Torches of different makes have to be gripped firmly in one holder. This strap presses the torch into a fixed vee seat. Datum: centre of the seat's face.

- Seat: face 55 mm across and 36 mm along the torch, with a 90° vee, 33 mm wide at the face.
- M5 threads right through the seat, 20 mm long, at ±23 mm across and ±11 mm along, with 15 mm free behind them for the screws' ends.
- Screws: M5 × 40, threaded to the head, tightened with 1.5 N m.
- Torch: 20 to 38 mm across, up to 10 kg, hanging along the vee.
- The strap must not touch the seat before it grips the torch.
- Works near the cut, in heat and spatter.
- 800 a year.

An arch with a shallow vee inside touches the torch on two lines, so with the seat's two flanks it is held on four. The strap's flanks slope at 35°. The notch is 8.5 mm deep before its root is rounded to 7.5 mm.

With a 20 mm torch the ears stay 1.35 mm off the seat. With a 38 mm torch the gap is 25 mm, and 8 mm of each screw is still in its thread.

At 1.5 N m each screw pulls with about 1.5 kN, so one side of the strap carries 3 kN. With a 20 mm torch its lever is at most 17.3 mm. The arch is 8 mm thick and 36 mm long, which gives about 135 MPa, just under half the yield of 6061-T6.

The section is milled round its outline, and the four 5.5 mm holes are drilled in a jig through ears 7 mm thick.

The part in build123d (millimetres):

```python
"""Torch strap. Its ears lie on z = 0 and its arch spans X."""

from math import radians, tan
from build123d import *

CLEAR = {2.5: 2.9, 3: 3.4, 4: 4.5, 5: 5.5}
CLAMP_M = 5
SEAT_W = 55
SEAT_H = 36
VEE_R = 7.5  # the cutter's radius, left in the notch's root and at the arch's two feet
STRAP_EAR, STRAP_FOOT, STRAP_VEE, STRAP_ANGLE, STRAP_R = 7, 16, 8.5, 35, 15
STRAP_SCREW_Y = 23
STRAP_SCREW_Z = (7, 29)
DOWN = (Align.CENTER, Align.CENTER, Align.MAX)


def drill(d, depth):
    Cylinder(d / 2, depth, align=DOWN, mode=Mode.SUBTRACT)


STRAP_SCREWS = [(y, z) for y in (-STRAP_SCREW_Y, STRAP_SCREW_Y) for z in STRAP_SCREW_Z]
STRAP_SLOPE = tan(radians(STRAP_ANGLE))
STRAP_CROWN = (0, STRAP_EAR + STRAP_FOOT * STRAP_SLOPE)
STRAP_HALF = [(STRAP_VEE / STRAP_SLOPE, 0), (SEAT_W / 2, 0), (SEAT_W / 2, STRAP_EAR), (STRAP_FOOT, STRAP_EAR)]
STRAP_OUTLINE = [*STRAP_HALF, STRAP_CROWN, *[(-x, z) for x, z in reversed(STRAP_HALF)], (0, STRAP_VEE)]

with BuildPart() as strap:
    with BuildSketch(Plane.XZ) as section:
        Polygon(*STRAP_OUTLINE, align=None)
        fillet(section.vertices().sort_by(Axis.Y)[-1], STRAP_R)
        fillet([v for v in section.vertices() if any((v.center() - Vector(at)).length < 1e-6 for at in ((0, STRAP_VEE), (STRAP_FOOT, STRAP_EAR), (-STRAP_FOOT, STRAP_EAR)))], VEE_R)
    extrude(amount=SEAT_H / 2, both=True)
    with Locations([(y, z - SEAT_H / 2, STRAP_EAR) for y, z in STRAP_SCREWS]):
        drill(CLEAR[CLAMP_M], STRAP_EAR)

result = strap.part
```
